On a tracked crawler the rear wheel's axle moves fore and aft to tension the belt, and is then locked. This part carries the axle in the side plate. The datum is the plate's outer face, on the axle's line.

- The plate is 5 mm thick. Its slot is 44.3 mm high and 72 mm long, with 6 mm corner radii; the axle needs 28 mm of travel.
- The axle's flange, 64 mm across, lies on the outer face. It has a 16 mm pilot, 4 mm long, and four M5 threads on a 44 mm circle, at 45 degrees to the slot.
- An M8 screw from aft moves the part. Its line runs along the slot, 17 mm inboard of the datum, and its tip may pass right through.
- The belt pulls with up to 625 N.
- The lock must be worked from inboard, in sea water and sand.
- 24 are needed a year.

The axle has to be held and also locked in place, so I let the same four screws do both jobs. A 44 mm square tongue fills the slot's height with 0.3 mm of play, and the slot's ends stop it after 28 mm. The tongue is 4.7 mm long in a 5 mm plate. Tightening the M5 screws from inboard therefore grips the plate between the axle's flange and the block, instead of closing tongue on flange.

The body behind is 64 mm high and overlaps the slot by nearly 10 mm above and below. It is 20 mm thick to take the M8 screw, with 3.5 mm of metal left behind the screw's hole. The aft half is threaded for 22 mm; the front half is drilled 9 mm, so that the tip runs free. The part is milled from 6061-T6 plate, and the cross hole is drilled in a jig.

CAD program (build123d, mm):

```python
"""Slide block. The tongue is shorter than the side plate is thick, so that four screws from inboard clamp the plate between block and axle."""

import math
from build123d import *

CLEAR = {3: 3.4, 4: 4.5, 5: 5.5, 6: 6.6, 8: 9}  # ISO 273, medium
AXLE_PCD = 44
AXLE_PILOT_D = 16
AXLE_PILOT_L = 4
HALF_W = 190
PLATE_T = 5
PLATE_X = HALF_W + PLATE_T
TONGUE = 44
TONGUE_R = 6
SLIDE_H = 64
SLIDE_T = 20
SLIDE_PLAY = 0.3
JACK_X = 178
DOWN = (Align.CENTER, Align.CENTER, Align.MAX)
CUT = Mode.SUBTRACT
FLIP = Rot(180, 0, 0)


def slab(w, l, r, z0, z1, at=(0, 0), mode=Mode.ADD):
    with BuildSketch(Plane(origin=(*at, z0)), mode=Mode.PRIVATE) as outline:
        RectangleRounded(w, l, r)
    extrude(outline.sketch, z1 - z0, mode=mode)


def drilled(d, depth):
    Cylinder(d / 2, depth, align=DOWN, mode=CUT)


def facing(point, way):
    return Location(Plane(origin=point, z_dir=way))


def polar(r, angle):
    return r * math.cos(math.radians(angle)), r * math.sin(math.radians(angle))


def bolt_circle(pcd, count, z, start=0, flip=False):
    return [Pos(*polar(pcd / 2, start + 360 * k / count), z) * (FLIP if flip else Pos()) for k in range(count)]


with BuildPart() as slide:
    slab(TONGUE, TONGUE, TONGUE_R, -PLATE_T, -SLIDE_PLAY)
    slab(TONGUE, SLIDE_H, 3, -PLATE_T - SLIDE_T, -PLATE_T)
    drilled(AXLE_PILOT_D, AXLE_PILOT_L + 1)
    with Locations(bolt_circle(AXLE_PCD, 4, 0, 45)):
        drilled(CLEAR[5], PLATE_T + SLIDE_T)
    with Locations(facing((TONGUE / 2, 0, JACK_X - PLATE_X), (1, 0, 0))):
        drilled(8, TONGUE / 2)
    with Locations(facing((-TONGUE / 2, 0, JACK_X - PLATE_X), (-1, 0, 0))):
        drilled(CLEAR[8], TONGUE / 2)

result = slide.part
```
